A toy robot carries its battery and main board in a pack on its back. This part is the pack's front half, against the robot's body. Positions are (sideways from the middle, height above the floor); depths run backwards from the robot's middle plane. All in mm.

- Lies on the body at depth 31. Fixed to it at (±30, 284) and (±13, 261), from inside the body.
- Meets the rear cover at depth 42, on a rim with corners near (0, 334), (±41.5, 331), (±47.5, 302), (±35, 237.5). Joined at (±33, 318) and (±24.5, 251), where the cover has pegs 4 across and 1.2 high.
- Carries a circuit board with its front face at depth 40, held at (±33.5, 304) and (±26, 263).
- Leads pass to the body within ±15, heights 270 to 303.
- A child may lift the 1.26 kg robot by the pack: allow 15 N.
- 100,000 a year, indoors.

I make this a shallow tray, 11 mm deep, injection moulded in ABS with a 1.8 mm wall. It opens backwards, so every post and boss pulls off the core in one direction.

The cover's screws go in from the front, through 5 mm wells in the tray's floor. Once the pack is on the robot, the body stands in front of them. Their bosses stand 1 mm past the rim and have sockets for the cover's pegs, which line up the two halves.

Four slim posts rise to depth 40 for the board, with pilot holes for 2 mm screws. Four thicker ones, 5 mm across, take 2.3 mm screws from inside the body. They stop at 38.5, which leaves 1.5 mm under the board. The lifting load comes to about 4 N a screw when shared evenly.

The window for the leads is 30 × 33 mm with rounded corners, so the plugs still reach the board once the pack is closed.

CAD program (FreeCAD, mm):

```python
"""Pack base."""

import math
import FreeCAD as App
import Part
from FreeCAD import Vector


def both(half):
    """A closed outline from its half (u, v, corner) on the + side; points on the centre line count once."""
    return [*half, *((-p[0], *p[1:]) for p in reversed(half) if p[0])]


def tan(angle):
    return math.tan(math.radians(angle))


WALL = 1.8
DRAFT = 1
RIB_DRAFT = 0.6
FIT = 0.1
LEAD_IN = 0.3
SIDES = 1, -1
PACK_Y = 31, 42  # depths of the robot's back and of the seam
PACK_RIM = [(0, 333.8, 18), (41.5, 331, 20), (47.5, 302, 9), (35, 237.5, 13), (0, 237, 15)]
PACK_BASE = [(-1, PACK_RIM), (5, [(0, 332.8, 18), (40.5, 330, 19), (46.3, 302, 9), (34, 238.5, 12.5), (0, 238, 15)]),
             (9, [(0, 330.3, 17), (38, 327.7, 17), (43.5, 302, 9), (31.8, 241, 11), (0, 240.5, 14)]), (11, [(0, 326, 15), (34.5, 323.7, 14), (39.3, 302, 8), (28.3, 245, 8), (0, 244.5, 12)])]
PACK_MOUNTS = [(s * x, z) for x, z in ((30, 284), (13, 261)) for s in SIDES]
PACK_WINDOW = -15, 15, 270, 303, 3
MAIN_BOARD_Y = 40
MAIN_SCREWS = [(s * x, z) for x, z in ((33.5, 304), (26, 263)) for s in SIDES]
BIG = dict(d=2.3, well=5, spigot=4, boss=4.8, pilot=1.8, seat=2.8)
SMALL = dict(boss=4.1, pilot=1.55)
SPIGOT = 1.2
PACK_SCREWS = [(s * x, z) for x, z in ((33, 318), (24.5, 251)) for s in SIDES]  # the screws between two halves, heads toward -y
MEET_Y = PACK_Y[1] + 1  # where the bosses of the two halves meet


def rounded(x0, x1, z0, z1, r, y, inset=0.0):
    """A rectangle with round corners at depth y, set in by inset."""
    centres = (x1 - r, z1 - r), (x0 + r, z1 - r), (x0 + r, z0 + r), (x1 - r, z0 + r)
    r -= inset
    arcs = []
    for i, (x, z) in enumerate(centres):
        angles = [math.radians(90 * i + a) for a in (0, 45, 90)]
        arcs.append([Vector(x + r * math.cos(a), y, z + r * math.sin(a)) for a in angles])
    edges = []
    for arc, after in zip(arcs, arcs[1:] + arcs[:1]):
        edges += [Part.Arc(*arc).toShape(), Part.LineSegment(arc[2], after[0]).toShape()]
    return Part.Wire(edges)


def post(at, d, y0, y1, draft=0.0):
    """A round post or hole of diameter d at y0; it narrows toward y1 by the draft."""
    base, way, high = Vector(at[0], y0, at[1]), Vector(0, math.copysign(1, y1 - y0), 0), abs(y1 - y0)
    if draft:
        return Part.makeCone(d / 2, d / 2 - high * tan(draft), high, base, way)
    return Part.makeCylinder(d / 2, high, base, way)


def socket(at, d, mouth, floor):
    """A hole of diameter d with a lead-in at its mouth, which faces +y."""
    lead = Part.makeCone(d / 2, d / 2 + LEAD_IN + 0.1, LEAD_IN + 0.1, Vector(at[0], mouth - LEAD_IN, at[1]), Vector(0, 1, 0))
    return [post(at, d, floor, mouth - LEAD_IN), lead]


def eased(rings, pitch):
    """Rings at even steps, on curves that pass through the given ones and never overshoot them."""
    flat = [[v for p in ring for v in p] for ring in rings]
    steps = [max(math.dist(p[:3], q[:3]) for p, q in zip(a, b)) for a, b in zip(rings, rings[1:])]
    rates = [[(v - u) / h for u, v in zip(a, b)] for a, b, h in zip(flat, flat[1:], steps)]
    slopes = [rates[0], *([2 * p * q / (p + q) if p * q > 0 else 0 for p, q in zip(a, b)] for a, b in zip(rates, rates[1:])), rates[-1]]
    out, count = [], round(sum(steps) / pitch) + 1
    for i in range(count):
        s, k = i * sum(steps) / (count - 1), 0
        while k < len(steps) - 1 and s > steps[k]:
            s, k = s - steps[k], k + 1
        t, h = s / steps[k], steps[k]
        r = [(1 + 2 * t) * (1 - t) ** 2 * a + t * (1 - t) ** 2 * h * p + t * t * (3 - 2 * t) * b + t * t * (t - 1) * h * q for a, b, p, q in zip(flat[k], flat[k + 1], slopes[k], slopes[k + 1])]
        out.append([r[j:j + 4] for j in range(0, len(r), 4)])
    return out


def sculpt(sections, inset=0.0, pitch=7.0, past=0.0):
    """A smooth body through sections (height from the seam toward -y, clockwise corners (u, v, blend)), set in by inset along its normals; past draws its first face out."""
    rings = eased([[(u, v, h, r) for u, v, r in corners] for h, corners in sections], pitch)
    nets = [[Vector(*p[:3]) for p in ring] for ring in rings]
    wires = []
    for i, (ring, net) in enumerate(zip(rings, nets)):
        spots, blends = [], []
        for j, spot in enumerate(net):
            along = nets[min(i + 1, len(nets) - 1)][j] - nets[max(i - 1, 0)][j]
            u, v = spot - net[j - 1], net[(j + 1) % len(net)] - spot
            m, n = u.cross(along).normalize(), v.cross(along).normalize()
            spot = spot + (m + n) * (inset / (1 + m.dot(n)))
            if i == 0:
                spot = spot + along * ((ring[j][2] - past - spot.z) / along.z)
            spots.append(spot)
            blends.append(max(ring[j][3] - inset * (m - n).Length / (m + n).Length, 0.8))
        if i == len(nets) - 1:
            level = sum(p.z for p in spots) / len(spots)
            spots = [Vector(p.x, p.y, level) for p in spots]
        poles = []
        for a, b, ra, rb in zip(spots, spots[1:] + spots[:1], blends, blends[1:] + blends[:1]):
            way = (b - a).normalize() * min(1, 0.85 * (b - a).Length / (ra + rb))
            poles += [a + way * (ra / 2), a + way * ra, b - way * rb, b - way * (rb / 2)]
        poles = [Vector(p.x, PACK_Y[1] - p.z, p.y) for p in poles]
        third = len(poles) // 12 * 4
        spans = poles[:third + 3], poles[third:2 * third + 3], poles[2 * third:] + poles[:3]
        edges = []
        for k, span in enumerate(spans, 1):
            knots = [float(k * n) for n in range(len(span) + 4)]
            curve = Part.BSplineCurve()
            curve.buildFromPolesMultsKnots(span, [1] * len(knots), knots, False, 3)
            edges.append(curve.toShape())
        wires.append(Part.Wire(edges))
    return Part.makeLoft(wires, True, False, False, 8)


def pack_base_skin(t):
    return sculpt([(h, both(half)) for h, half in PACK_BASE], t, 3.5, t / 2)


def pillar(screw, at, face, root):
    return post(at, screw["boss"] + 0.2, face, root, -RIB_DRAFT)


def pilot(screw, at, face, end):
    return post(at, screw["pilot"] + 0.04, face + 0.5, end, 0.55)


back, board = PACK_Y[0], MAIN_BOARD_Y
posts = [*(pillar(SMALL, at, board, 30) for at in MAIN_SCREWS), *(pillar(BIG, at, back + 7.5, 30) for at in PACK_MOUNTS)]
bosses = [post(at, BIG["well"] + 2.2, MEET_Y, MEET_Y - 60, -RIB_DRAFT) for at in PACK_SCREWS]

# the room and all that lies over the seam, less the posts and bosses that stand in it
over_seam = Part.makeBox(120, 3, 130, Vector(-60, PACK_Y[1], 220))
cavity = pack_base_skin(WALL).fuse(over_seam).cut(posts + bosses)
base = pack_base_skin(0).cut(cavity)

# socket, clearance hole and well of each closing screw
holes = []
for at in PACK_SCREWS:
    holes.append(post(at, BIG["well"], MEET_Y - BIG["seat"], MEET_Y - 70, -RIB_DRAFT))
    holes += socket(at, BIG["spigot"] + 2 * FIT, MEET_Y, MEET_Y - SPIGOT)
    holes.append(post(at, BIG["d"] + 0.3, MEET_Y, MEET_Y - 4))
base = base.cut(holes)

window = Part.makeLoft([rounded(*PACK_WINDOW, 34), rounded(*PACK_WINDOW, 30, 4 * tan(DRAFT))], True, True)
pilots = [pilot(SMALL, at, board, back + WALL) for at in MAIN_SCREWS]
mounts = [post(at, BIG["pilot"], 30, board) for at in PACK_MOUNTS]
base = base.cut([window, *pilots, *mounts])

result = base
Part.show(result)
```
